- Stops a sliding yoke from tipping out of its guide in a hand stapler.
- The yoke's tongue passes through a slot 9 mm wide in a frame. The tongue is 8.9 mm wide and 19 mm high, and its end stands 0.15 mm proud of the frame's front face. It has two M3 threads on its centreline, 4.5 and 14.5 mm above its lower edge.
- The part travels 31.6 mm up and down with the tongue, along the frame's front.
- In front: a knob's flange, 4.35 mm from the tongue's end face, or 2.95 mm if the knob is left between two notches. At the sides: ribs 10 mm from the centreline.
- Load: the drive force of 900 N acts 6.5 mm off the blade's line and pulls the yoke back with about 270 N.
- Greased; 4,000 a year.

With 2.95 mm of room behind a knob left between notches, a flat plate is the simplest shape that fits. It is 2.5 mm thick, which leaves 0.45 mm to a badly set knob. The two M3 screws are countersunk, so nothing stands above the plate.

It is 17 mm wide, so it laps the frame by 4 mm on each side of the 9 mm slot, and it stays 1.5 mm clear of the ribs. It is 23 mm high, 2 mm past the tongue at each end. The tipping force lands on its lower edge, and a longer plate takes the moment on a longer base. That edge leads on the drive stroke, and a square one would scrape off the grease under 270 N and cut into the aluminium frame. So the plate's outline is rounded to 0.5 mm on the side toward the frame, which leaves 3.5 mm of the lap flat on each side. The rounding runs all the way round, because the holes lie 6.5 mm from either end and the plate can be fitted either end down.

Because the tongue stands 0.15 mm proud, the screws clamp the plate to the tongue and never to the frame, and the yoke slides freely.

The material is C45, laser-cut, with corners rounded to 2 mm. Two holes, two countersinks and the rounding toward the frame are the only machining.

CAD program (CadQuery, mm):

```python
"""Keeper. It rides on the frame's front and keeps the yoke in its guide.

y = 0 lies 19 mm below the tongue's lower edge; the plate's front face is at z = 0.
"""

import cadquery as cq

PLATE_SINK = 6.9
YOKE_TOP = 38
TONGUE_Z, KEEPER_X, KEEPER_T, KEEPER_SCREWS = 19, 8.5, 2.5, [(0, 23.5), (0, 33.5)]

bottom, top = TONGUE_Z - 2, YOKE_TOP + 2

result = (
    cq.Workplane("XY")
    .center(0, (bottom + top) / 2)
    .rect(2 * KEEPER_X, top - bottom)
    .extrude(-KEEPER_T)
    .edges("|Z")
    .fillet(2)
    # Rounded toward the frame, so that it doesn't scrape off the grease, whichever end is down
    .faces("<Z")
    .edges()
    .fillet(0.5)
    .faces(">Z")
    .workplane(origin=(0, 0, 0))
    .pushPoints(KEEPER_SCREWS)
    .cskHole(2 * 1.7, PLATE_SINK, 90)
)
```
